A short laser arm has a wrist made of two nested brackets, which clasp one link upright and the next one level. This part is the inner bracket. Friction holds each pose.

Datum: wrist pivot (level) at the mid-plane of the upright link; y to the side, z up.
- Upright link: 2.5 mm thick. The bracket bears on its face at y = -1.25 mm.
- Level link: 2.5 mm thick, mid-plane at z = -10 mm, on an upright pivot at y = -10 mm. The bracket bears on its top, and the link must sweep freely beneath the bracket.
- Both pivots are 2 mm screws in links 6 mm wide. Their heads and 5 mm spring washers sit on this bracket, 1.9 mm high, and must not touch.
- Squeeze: about 50 N per pivot. Weight carried: about 12 g.
- Quantity: two per machine, twenty a year.

Two faces at right angles, each with one pivot, give a plain L. Both legs are 2.5 mm thick and 6 mm wide like the links, with rounded ends and 2.2 mm holes.

The upright leg lies against the first link and stops at z = -8.75 mm, flush with the foot's underside. Nothing hangs lower, so the level link sweeps freely beneath it.

The screw heads fit inside the corner. The wrist's head reaches y = -5.65 mm, and the other pivot's washer starts at -7.5 mm, which leaves 1.85 mm. The wrist's washer also clears the foot by 3.75 mm.

Twelve grams hardly stress the part. What matters is that the corner doesn't split under the squeeze, so it is powder-printed in PA12 on its side, with both legs lying along the layers.

CAD program (CadQuery, mm):

```python
"""Inner angle."""

import cadquery as cq

LINK_W = 6
LINK_T = 2.5
PIVOT_HOLE = 2.2
ANGLE_REACH, ANGLE_DROP = 10, 10
layer = -1

y, z = layer * LINK_T, -ANGLE_DROP - layer * LINK_T

upright = (
    cq.Workplane("XZ", origin=(0, y, 0))
    .moveTo(-LINK_W / 2, 0)
    .threePointArc((0, LINK_W / 2), (LINK_W / 2, 0))
    .lineTo(LINK_W / 2, z - LINK_T / 2)
    .lineTo(-LINK_W / 2, z - LINK_T / 2)
    .close()
    .moveTo(0, 0)
    .circle(PIVOT_HOLE / 2)
    .extrude(LINK_T / 2, both=True)
)

foot = (
    cq.Workplane("XY", origin=(0, 0, z))
    .moveTo(-LINK_W / 2, -ANGLE_REACH)
    .threePointArc((0, -ANGLE_REACH - LINK_W / 2), (LINK_W / 2, -ANGLE_REACH))
    .lineTo(LINK_W / 2, y)
    .lineTo(-LINK_W / 2, y)
    .close()
    .moveTo(0, -ANGLE_REACH)
    .circle(PIVOT_HOLE / 2)
    .extrude(LINK_T / 2, both=True)
)

result = upright.union(foot)
```
